A hollow rotary drive turns a work holder at its front; this shaft takes the same turning out at the rear to a second holder. Positions count from the drive's mounting face. The output spindle has an 8.02 mm bore from 21.5 mm in front to 21.5 mm behind, with a 3 mm cross pin 17 mm in front. From 27 to 56 mm behind, the motor's rotor spins round the shaft with a 9 mm bore. A 12 x 21 x 5 mm ball bearing sits from 62 to 67 mm behind. The rear holder's face is at 94 mm; its 12.02 mm bore is 23 mm deep, with M5 set screws 7 and 16 mm in, parallel to the cross pin. Torque is up to 4.5 N m and speed up to 60 rpm, and the overhung work puts 1.8 N m of bending on the bearing. One per machine, 40 a year.

The rotor's 9 mm bore sets the front diameter. A tail of 8 mm fits the spindle and leaves 0.5 mm all round inside the rotor. In C45 that is enough: 1.8 N m of bending gives 36 MPa (32M/πd³). Torque of 4.5 N m gives about 66 MPa at the pin hole's net section, before the hole's stress raiser.

The rear part is 12 mm, to suit bearing and holder. A 14 mm collar between the tail and this part stands 0.3 mm in front of the bearing, so the cross pin alone fixes the shaft lengthwise.

The shaft is 137 mm long, turned from both ends and ground. A flat 1 mm deep and 17 mm long takes both set screws. It stops 2 mm short of the end, so a slack screw still keeps the holder on. Flat and pin hole are cut in one set-up, which fixes the angle between the two holders.

The part in build123d (millimetres):

```python
"""Turn shaft."""

from collections import namedtuple
from functools import cache
from build123d import *

NY = (0, -1, 0)
PZ = (0, 0, 1)
POINT = 0.3  # length of a drill's point, in diameters
Bearing = namedtuple("Bearing", "bore outside width")
SHAFT_BEARING = Bearing(12, 21, 5)
SHAFT_BEARING_Z = -67
TAIL_D, TAIL_FRONT, TAIL_COLLAR_D, TAIL_COLLAR_Z, SPRING_PIN_D = 8, 21, 14, -60, 3
SPINDLE_PIN_Z = 17
SHAFT_D, SHAFT_GRIP, SHAFT_FLAT_DEPTH = SHAFT_BEARING.bore, 22, 1
REAR_HOLDER = -94
Bore = namedtuple("Bore", "kind at into d depth through pitch")
HOLE_TABLE = []  # every hole of the pieces built so far, as a drawing lists them


def seat(point, into):
    """The place of a hole or screw that starts at point and runs along into."""
    return Location(Plane(origin=point, z_dir=-Vector(into)))


def outline(plane, points, windows=()):
    """A sketch through points (u, v), or (u, v, corner radius)."""
    with BuildSketch(plane) as sketch:
        for loop, mode in [(points, Mode.ADD), *((window, Mode.SUBTRACT) for window in windows)]:
            flat = [p[:2] for p in loop]
            area = sum(a[0] * b[1] - a[1] * b[0] for a, b in zip(flat, flat[1:] + flat[:1]))
            Polygon(*(flat if area > 0 else flat[::-1]), align=None, mode=mode)
            for u, v, radius in (p for p in loop if len(p) == 3):
                fillet(sketch.vertices().sort_by_distance((u, v, 0))[0], radius)
    return sketch.sketch


def rectangle(u0, u1, v0, v1, radius=0):
    return [(u, v, radius) if radius else (u, v) for u, v in ((u0, v0), (u1, v0), (u1, v1), (u0, v1))]


def extrude_z(xy, z0, z1, mode=Mode.ADD, windows=()):
    extrude(outline(Plane.XY.offset(z0), xy, windows), amount=z1 - z0, dir=PZ, mode=mode)


def revolve_z(profile, mode=Mode.ADD):
    """Revolves a half section of (diameter, z) about Z."""
    revolve(outline(Plane.XZ, [(d / 2, z) for d, z in profile]), Axis.Z, mode=mode)


def sink(kind, points, into, d, depth, steps, through=False, pitch=0):
    """Cuts a hole of (diameter, depth) steps at each point, and lists it."""
    with BuildPart() as cutter:
        revolve_z([(0, 0), *((diameter, -down) for diameter, down in steps), *([(0, -steps[-1][1])] if steps[-1][0] else [])])
    with Locations(*[seat(point, into) for point in points]):
        add(cutter.part, mode=Mode.SUBTRACT)
    HOLE_TABLE.extend(Bore(kind, tuple(point), tuple(into), d, depth, through, pitch) for point in points)


def drilled(points, into, d, depth, through=True):
    sink("drill", points, into, d, depth, [(d, 0), (d, depth), *([] if through else [(0, depth + POINT * d)])], through)


SHAFT_REAR = REAR_HOLDER - SHAFT_GRIP


def set_screw_flat(z0, z1):
    """It stops short of the shaft's end, so that a slack screw still keeps its piece on."""
    extrude_z(rectangle(-SHAFT_D, SHAFT_D, SHAFT_D / 2 - SHAFT_FLAT_DEPTH, SHAFT_D), z0, z1, Mode.SUBTRACT)


TAIL_SHOULDER = SHAFT_BEARING_Z + SHAFT_BEARING.width + 0.3


def shaft_profile(rear):
    return [(0, rear), (SHAFT_D - 1, rear), (SHAFT_D, rear + 0.5), (SHAFT_D, TAIL_SHOULDER), (TAIL_COLLAR_D, TAIL_SHOULDER), (TAIL_COLLAR_D, TAIL_COLLAR_Z), (TAIL_D, TAIL_COLLAR_Z),
            (TAIL_D, TAIL_FRONT - 0.5), (TAIL_D - 1, TAIL_FRONT), (0, TAIL_FRONT)]


def tail_shaft(rear):
    revolve_z(shaft_profile(rear))
    drilled([(0, TAIL_D / 2, SPINDLE_PIN_Z)], NY, SPRING_PIN_D, TAIL_D)


@cache
def make_turn_shaft():
    """Runs on through the rear bearing and carries the second holder; z runs forward from the drive's mounting face."""
    with BuildPart() as shaft:
        tail_shaft(SHAFT_REAR)
        set_screw_flat(SHAFT_REAR + 2, REAR_HOLDER - 3)
    return shaft.part


result = make_turn_shaft()
```
